Eight servo leads, each a flat ribbon 3.3 x 1.1 mm and about 250 mm long, have to be stowed in the back of a small robot's torso, and this frame does that while closing the torso. Heights count from the top of the waist plate, widths from the middle. The frame joins a 4.5 mm waist plate through 7.4 mm wide slots at ±17.5 mm, with cross screws 2.2 mm down. It joins 4 mm side plates, whose inner faces are at ±32 mm and lower edges at a height of 24 mm, through 7.4 mm high slots centred at 39.3 mm, with cross screws at ±34 mm. Servo cases fill the torso to 6.1 mm behind its middle plane. Arm leads enter from both sides at heights of 56.2 to 59.3 mm and must not spring up. A comb-shaped cover, screwed on at ±25.7 mm and height 30 mm, closes the coils from outside. Indoor use; 50 a year.

A lead stood on edge is 3.3 mm wide, so a frame 4 mm thick holds a flat coil within its own depth. Three bays, each 58.6 mm wide and 9.7, 9 and 13.7 mm high, take the slack. The bar between the upper two is 4.8 mm high and carries the cover's two screw pilots.

The piece is filament printed in PLA, outside down. Tongues 7 mm wide fit the waist and side slots, with 1.6 mm pilots for the cross screws.

Two tabs rise to 64 mm. From each a lip reaches 11 mm inward over the arm leads. Its underside is 61.4 mm high at the root, just above the leads' path, so they stay down. The lips grow upward in the print and would break between layers first, so they thicken from 1.6 mm at the tip to 2.6 mm and end in a 3 mm gusset.

The part in FreeCAD (millimetres):

```python
"""Back frame. z = 0 is the outside, 10.4 mm behind the torso's middle plane. Spare lead is coiled in the three bays; the lips keep the arms' leads down."""

import FreeCAD as App
import Part
from FreeCAD import Vector

TORSO_HALF = 32  # inner faces of the side plates
PLAY = 0.2  # round a tongue in its slot
LEAD_IN = 0.5
PILOT = 1.6
WAIST_T = 4.5
FRAME_T = 4
TONGUE_W, WAIST_TONGUE_X, WAIST_SCREW_DROP, SIDE_TONGUE_H = 7, 17.5, 2.2, 39.3
FLANK = [(36.5, 0), (36.5, 4.5), (34.4, 6), (34.4, 23.8), (TORSO_HALF, 23.8), (TORSO_HALF, 55)]
BAY_HALF, BAYS = 29.3, [(4.3, 14), (18.5, 27.5), (32.3, 46)]
TAB_IN, TAB_TOP, TAB_LIP, TAB_LIP_T, TAB_GUSSET = 17, 64, 15, (1.6, 2.6), 3  # the lip's thickness at its tip and root
BACK_TOP = [(BAY_HALF, 55), (BAY_HALF, TAB_TOP), (TAB_IN, TAB_TOP), (TAB_IN, 55.2), (15, 55.2), (15, 50.3), (8, 50.3), (8, 55.2)]
TAB_HOLE, BACK_HOLE = (22, 61.2), (32, 13.7)
HOLDER_H = 30
HOLDER_SCREW_X = 25.7
SIDE_T = 4


def pairs(points):
    """Each point and its mirror image across x = 0."""
    return [(side * x, y) for x, y in points for side in (1, -1)]


def prism(points, direction):
    """A closed polygon through points, extruded along direction."""
    wire = Part.makePolygon(points + points[:1])
    return Part.Face(wire).extrude(direction)


def symmetric(half):
    points = half + [(-x, y) for x, y in half[::-1]]
    return prism([Vector(x, y, 0) for x, y in points], Vector(0, 0, FRAME_T))


def tongue(at, width, length, turn):
    """A tongue with lead-ins, pointing to +x turned by turn."""
    half = width / 2
    points = [(0, -half), (length - LEAD_IN, -half), (length, LEAD_IN - half), (length, half - LEAD_IN), (length - LEAD_IN, half), (0, half)]
    shape = prism([Vector(x, y, 0) for x, y in points], Vector(0, 0, FRAME_T))
    shape.Placement = App.Placement(Vector(*at, 0), App.Rotation(Vector(0, 0, 1), turn))
    return shape


def holes(points, d, depth=100):
    """Holes along z, to that depth on either side of z = 0."""
    return [Part.makeCylinder(d / 2, 2 * depth, Vector(x, y, -depth)) for x, y in points]


def countersinks(points, d, edge=LEAD_IN):
    """Broken mouths of holes in the face at z = 0."""
    return [Part.makeCone(d / 2 + edge, d / 2, edge, Vector(x, y, 0)) for x, y in points]


FRAME_SCREWS = pairs([(WAIST_TONGUE_X, -WAIST_SCREW_DROP), (TORSO_HALF + SIDE_T / 2, SIDE_TONGUE_H)])

# Outline of the frame, with tongues for the waist and the side plates
frame = symmetric(FLANK + BACK_TOP)
tongues = []
for side in (1, -1):
    tongues.append(tongue((side * WAIST_TONGUE_X, 0), TONGUE_W, WAIST_T - PLAY, -90))
    tongues.append(tongue((side * TORSO_HALF, SIDE_TONGUE_H), TONGUE_W, SIDE_T, 90 - side * 90))
frame = frame.fuse(tongues)
frame = frame.cut([Part.makeBox(2 * BAY_HALF, high - low, FRAME_T, Vector(-BAY_HALF, low, 0)) for low, high in BAYS])

tip, root = (TAB_TOP - thickness for thickness in TAB_LIP_T)
lip = [(TAB_TOP, 0), (TAB_TOP, TAB_LIP), (tip, TAB_LIP), (root, FRAME_T + TAB_GUSSET), (root - TAB_GUSSET, FRAME_T), (root - TAB_GUSSET, 0)]
lips = [prism([Vector(x, y, z) for y, z in lip], Vector(BAY_HALF - TAB_IN, 0, 0)) for x in (TAB_IN, -BAY_HALF)]
frame = frame.fuse(lips).removeSplitter()

frame = frame.cut(holes(FRAME_SCREWS + pairs([TAB_HOLE, BACK_HOLE, (HOLDER_SCREW_X, HOLDER_H)]), PILOT))
frame = frame.cut(countersinks(pairs([TAB_HOLE]), PILOT))

result = frame
Part.show(result)
```
